Between knee and hoof of a hand-posed toy horse sits this left lower foreleg, 150,000 a year, held by friction at both ends and pulled sideways by a child with up to 67 N at the sole, 54.2 mm below the knee. From the knee axis at the leg's inner face, the upper leg's eye (13.5 mm) starts 6.2 mm outward, and a 4.6 mm pin, whose 11.2 mm cap bears 11.4 mm outward, ends in a 5.9 mm staked head that must lock to this link and lie within its inner face; 32 mm below, the link itself turns on a like pin fixed in the hoof, whose 13.5 mm eye reaches 6.2 mm outward. With all links straight, the upper leg's stop faces lie at 26 and 166 degrees (from rearward toward up) and the hoof's at -52 and 174; the knee needs 62 degrees back and 50 forward, the hoof 102 back and 8 forward.

At the top this link has the inner eye, 6 mm thick, with a brake ring 0.2 mm high on its outer face. The pin's head bears on a step 2.6 mm in from the inner face, and notches there take its lugs. At the bottom an outer eye 5.2 mm thick turns on the hoof's pin and grips it with three crush ribs. Stop faces at -36 and 216 degrees above, and at 50 and 166 below, give the travel.

The shank is cored from inside to keep the moulding even. About 1.9 mm is left between the pocket and the sunk panel outside, and five overlapping beads, shaped as a hose, stiffen that web.

It is injection-moulded polycarbonate, because the pull is too much for ABS. It bends the eye across the pin hole: 67 x 54.2 / 49 mm³ is 74 MPa of tension on the outer face, and 67 x 54.2 / 42 mm³ is 87 MPa of compression on the inner one. ABS bears about 70 in bending and polycarbonate about 90, so little is left over. Plasticiser makes loaded polycarbonate crack, so the hoof, which is PVC and rubs on this link, must be free of it; that is asked of its designer.

The pull also draws the pin's head against its step, with 67 x 54.2 / 6.65 + 67 = 613 N. A 5.9 mm head has about 10.7 mm² there and presses with 57 MPa, where ABS yields at about 45 and polycarbonate at about 60. The recess is therefore cut for a 7 mm head, which gives 21.9 mm² and 28 MPa. The pin's designer is asked for that head, and for about 1.6 mm more stem to form it. The hooves, the right lower foreleg and the lower hind legs hold the same pin, and their designers are asked for the same recess. A 0.7 mm radius eases the corner where each eye leaves the shank.

CAD program (CadQuery, mm):

```python
"""Fore cannon left, moulded in polycarbonate, drawn lying on its side: the origin is on the knee axis at the inner face, x points rearward, y up the leg, z outward."""

import math
import cadquery as cq

DRAFT = 1
PLAY = 0.2  # between faces that pass each other
FIT = 0.15  # by which a hole is larger than its pin
LEAD = 0.3  # lead-in chamfers
FORE_CANNON_L = 32


def polar(radius, angle, about=(0, 0)):
    return about[0] + radius * math.cos(math.radians(angle)), about[1] + radius * math.sin(math.radians(angle))


SMALL_STEM = (4.6, 7, 1.7)  # (stem under the cap, staked head, its height)
LUG_W, LUG_H = 1, 0.8
GRIP = 0.16  # by which a pin is larger than the circle of its ribs
CRUSH_RIB_R, CRUSH_RIB_L = 0.4, 1.5
BRAKE_W = 1.7
LAP, EYE_TOP, EYE_D, EYE_GAP, EYE_RIM_H, HOOF_FACE = 6, 11.4, 13.5, 0.45, 0.8, -1
EYE_ROOT_R, HEAD_LEDGE = 0.7, 2.6  # the radius where an eye leaves its link; the step on which a small pin's head bears
SMALL_CAP_D = 11.2
KNEE_PIN_TURN = 30
FORE_CANNON_TOP = (-36, 216)
FORE_CANNON_END = (50, 166)
FORE_CANNON_ROWS = [(-9.3, -1.5, 8.6, -1.5, 5.7, 3, 0.05), (-8.6, -6, 8, -6, 5.6, 3, 0.05), (-6.8, -12, 6.1, -12, 5.3, 3.4, 0.05),
                    (-6.7, -19, 5.5, -19, 5.2, 3.4, 0.05), (-9, -26, 6.5, -26, 5.6, 3, 0.05), (-9.8, -31.5, 6.5, -31.5, 5.7, 3, 0.05)]
FORE_PANEL = (-0.3, -15.8, 7.4, 13.4)
PANEL_DEEP, POCKET_TOP, BEAD_D, BEAD_PITCH, HOSE_FACE = 0.9, 8.4, 4.4, 2.9, 3


def spline(knots, values):
    """A cubic spline as a function; each end is straight."""
    gaps = [b - a for a, b in zip(knots, knots[1:])]
    rates = [(b - a) / g for a, b, g in zip(values, values[1:], gaps)]
    rows = [(0, 1, 0, 0)]
    rows += [(g, 2 * (g + h), h, 6 * (q - p)) for g, h, p, q in zip(gaps, gaps[1:], rates, rates[1:])]
    rows += [(0, 1, 0, 0)]
    swept = [(0, 0)]
    for before, own, after, load in rows:
        pivot = own - before * swept[-1][0]
        swept.append((after / pivot, (load - before * swept[-1][1]) / pivot))
    bends = [0]
    for after, load in swept[:0:-1]:
        bends = [load - after * bends[0], *bends]

    def value(t):
        i = min(max(sum(knot <= t for knot in knots) - 1, 0), len(gaps) - 1)
        u = (t - knots[i]) / gaps[i]
        v = 1 - u
        return v * values[i] + u * values[i + 1] + ((v**3 - v) * bends[i] + (u**3 - u) * bends[i + 1]) * gaps[i] ** 2 / 6

    return value


def sections(rows, step, count, inset=0):
    """The points of a skin, section by section. See skin()."""
    knots = [0]
    for p, q in zip(rows, rows[1:]):
        knots.append(knots[-1] + math.hypot((math.dist(p[:2], q[:2]) + math.dist(p[2:4], q[2:4])) / 2, (q[4] - p[4]) / 2))
    columns = zip(*(((ax + bx) / 2, (ay + by) / 2, n, lean, (bx - ax) / 2, (by - ay) / 2, high) for ax, ay, bx, by, high, n, lean in rows))
    curves = [spline(knots, column) for column in columns]
    total = round(knots[-1] / step)
    past = count // 2
    turns = [math.pi * (k + 0.5) / count for k in range(-past, count + past)]

    def point(row, turn):
        x, y, n, lean, dx, dy, high = row
        s = -math.cos(turn)
        return x + dx * s, y + dy * s, math.copysign(high * math.sqrt(1 - abs(s) ** n) * (1 + lean * s), math.sin(turn))

    out = []
    for i in range(total + 1):
        t = knots[-1] * i / total
        row, ahead = ([c(u) for c in curves] for u in (t, t + 0.01))
        ring = []
        for turn in turns:
            p = point(row, turn)
            (ux, uy, uz), (vx, vy, vz) = ([b - a for a, b in zip(*pair)] for pair in ((p, point(ahead, turn)), (point(row, turn - 0.01), point(row, turn + 0.01))))
            normal = (uy * vz - uz * vy, uz * vx - ux * vz, ux * vy - uy * vx)
            lift = -inset / math.hypot(*normal)
            ring.append(tuple(a + lift * b for a, b in zip(p, normal)))
        out.append(ring)
    return out


def skin(rows, step=2.5, count=24, inset=0, at=0):
    """A smooth surface through rows (ax, ay, bx, by, high, n, lean): each is a rib from a to b across the side outline, b to the left of the run.
    high: how far it stands out of its plane z = at; n: 2 an ellipse, 6 nearly square; lean: fuller toward b.
    inset sinks all of it. step and count say how fine it is."""
    rings = [[cq.Vector(x, y, z + at) for x, y, z in ring] for ring in sections(rows, step, count, inset)]
    return cq.Face.makeSplineApprox(rings, tol=0, minDeg=3, maxDeg=3)


def closed(surface):
    """The solid within a skin."""
    start, rail, end, other_rail = surface.Edges()
    seam = cq.Face.makeRuledSurface(rail.trim(0, 1), other_rail.trim(0, 1))
    caps = [cq.Face.makeFromWires(cq.Wire.assembleEdges([edge, cq.Edge.makeLine(edge.endPoint(), edge.startPoint())])) for edge in (start, end)]
    return cq.Solid.makeSolid(cq.Shell.makeShell([surface, seam, *caps]))


def slab(width, height, radius):
    return cq.Sketch().rect(width, height).vertices().fillet(radius)


def turned(profile, at=(0, 0)):
    """Revolves a profile of (radius, z) about a place."""
    points = [(0, profile[0][1]), *profile, (0, profile[-1][1])]
    return cq.Workplane("XZ").polyline(points).close().revolve(360, (0, 0, 0), (0, 1, 0)).translate((*at, 0))


def funnel(at, d, start, end, flare=DRAFT):
    """A round feature of diameter d at its start, which widens toward its end."""
    return turned([(d / 2, start), (d / 2 + abs(end - start) * math.tan(math.radians(flare)), end)], at)


def pocket(at, d, floor, mouth):
    """The room for the other link's eye, rounded where this link's eye leaves it."""
    return funnel(at, d, floor, mouth).faces("<Z" if mouth > floor else ">Z").edges().fillet(EYE_ROOT_R)


def stem_r(stem, depth):
    """A pin's radius that far under its cap."""
    return stem[0] / 2 - depth * math.tan(math.radians(DRAFT / 2))


def pin_hole(at, stem, cap, mouth, end, ribs=False):
    """A hole that narrows as the pin does whose cap lies at that height. It has a lead-in, and may end in three crush ribs."""
    wide, narrow = (stem_r(stem, cap - z) + FIT / 2 for z in (mouth - LEAD, end))
    hole = turned([(narrow, end), (wide, mouth - LEAD), (wide + LEAD + PLAY, mouth + PLAY)], at)
    for way in (90, 210, 330) * ribs:
        hole = hole.cut(turned([(CRUSH_RIB_R, end), (CRUSH_RIB_R, end + CRUSH_RIB_L), (CRUSH_RIB_R / 4, end + CRUSH_RIB_L + 1)],
                               polar(stem_r(stem, cap - end) - GRIP / 2 + CRUSH_RIB_R, way, at)))
    return hole


def shoulders(at, start, end, parting):
    """Cuts a link back between two directions from a pivot; the faces have draft both ways from the parting."""
    def fan(z):
        apex = polar(-abs(z - parting) * math.tan(math.radians(DRAFT)) / math.sin(math.radians(end - start) / 2), (start + end) / 2, at)
        points = [apex, *(polar(18, start + (end - start) * k / 4, apex) for k in range(5))]
        return cq.Wire.makePolygon([cq.Vector(*p, z) for p in points], close=True)

    return cq.Solid.makeLoft([fan(parting + rising) for rising in (-15, 0, 15)], True)


def outer_eye(body, at, stops, parting):
    """The eye that turns on a small pin; the cap lies sunk in its rim."""
    return (
        body.cut(shoulders(at, stops[1], stops[0] + 360, parting))
        .union(funnel(at, EYE_D, LAP - 1, EYE_TOP + EYE_RIM_H, -DRAFT))
        .cut(funnel(at, SMALL_CAP_D + 2 * FIT, EYE_TOP, EYE_TOP + 4))
        .cut(pin_hole(at, SMALL_STEM, EYE_TOP, EYE_TOP, LAP + PLAY, ribs=True))
    )


def inner_eye(body, stops, face=0):
    """The eye in which a small pin is staked."""
    # The low ring on which a leg's pivot bears and rubs
    ring_r = (EYE_D - PLAY) / 2
    brake_ring = cq.Workplane("XY", origin=(0, 0, LAP)).circle(ring_r).circle(ring_r - BRAKE_W).extrude(PLAY)
    return (
        body.cut(shoulders((0, 0), *stops, LAP))
        .cut(pocket((0, 0), EYE_D + 2 * EYE_GAP, LAP, LAP + 14))
        .union(funnel((0, 0), EYE_D, LAP, face, -DRAFT))
        .union(brake_ring)
        .cut(pin_hole((0, 0), SMALL_STEM, EYE_TOP, LAP, HEAD_LEDGE))
    )


def inner_eye_core(body, turn):
    """The recess for a small pin's head, with the notches that key it."""
    body = body.cut(funnel((0, 0), SMALL_STEM[1] + FIT / 2, HEAD_LEDGE, HOOF_FACE - 0.5))
    for way in (turn, turn + 90):
        lug = cq.Workplane("XY").box(SMALL_STEM[1] - 2 * LEAD, LUG_W, LUG_H, centered=(True, True, False))
        body = body.cut(lug.rotate((0, 0, 0), (0, 0, 1), way).translate((0, 0, HEAD_LEDGE)))
    return body


def cannon(rows, length, top, end, panel, pin_turn):
    """A lower leg."""
    x, y, width, high = panel
    body = cq.Workplane(obj=closed(skin(rows, 2, 20, at=LAP)))
    sunk = (
        cq.Workplane("XY", origin=(x, y, LAP))
        .placeSketch(slab(width, high, 1.8))
        .extrude(40)
        .split(skin(rows, 2, 20, inset=PANEL_DEEP, at=LAP))
        .solids(">Z")
    )
    body = body.cut(sunk)
    body = inner_eye(body, top)
    body = outer_eye(body, (0, -length), end, LAP)

    room = (
        cq.Workplane("XY", origin=(x, y, -1))
        .placeSketch(slab(width + 0.3, high + 0.6, 1.8))
        .extrude(POCKET_TOP + 1, taper=DRAFT)
    )
    # A ribbed hose lies in the pocket
    bead = funnel((0, 0), BEAD_D, POCKET_TOP + 0.5, HOSE_FACE, -DRAFT).faces("<Z").edges().fillet(1.7)
    beads = math.ceil(high / BEAD_PITCH)
    for k in range(beads):
        room = room.cut(bead.translate((x, y + (k - (beads - 1) / 2) * BEAD_PITCH, 0)))
    body = body.cut(room)
    body = inner_eye_core(body, pin_turn)
    return body.cut(pocket((0, -length), EYE_D + 2 * EYE_GAP, LAP + PLAY, -8))


result = cannon(FORE_CANNON_ROWS, FORE_CANNON_L, FORE_CANNON_TOP, FORE_CANNON_END, FORE_PANEL, KNEE_PIN_TURN)
```
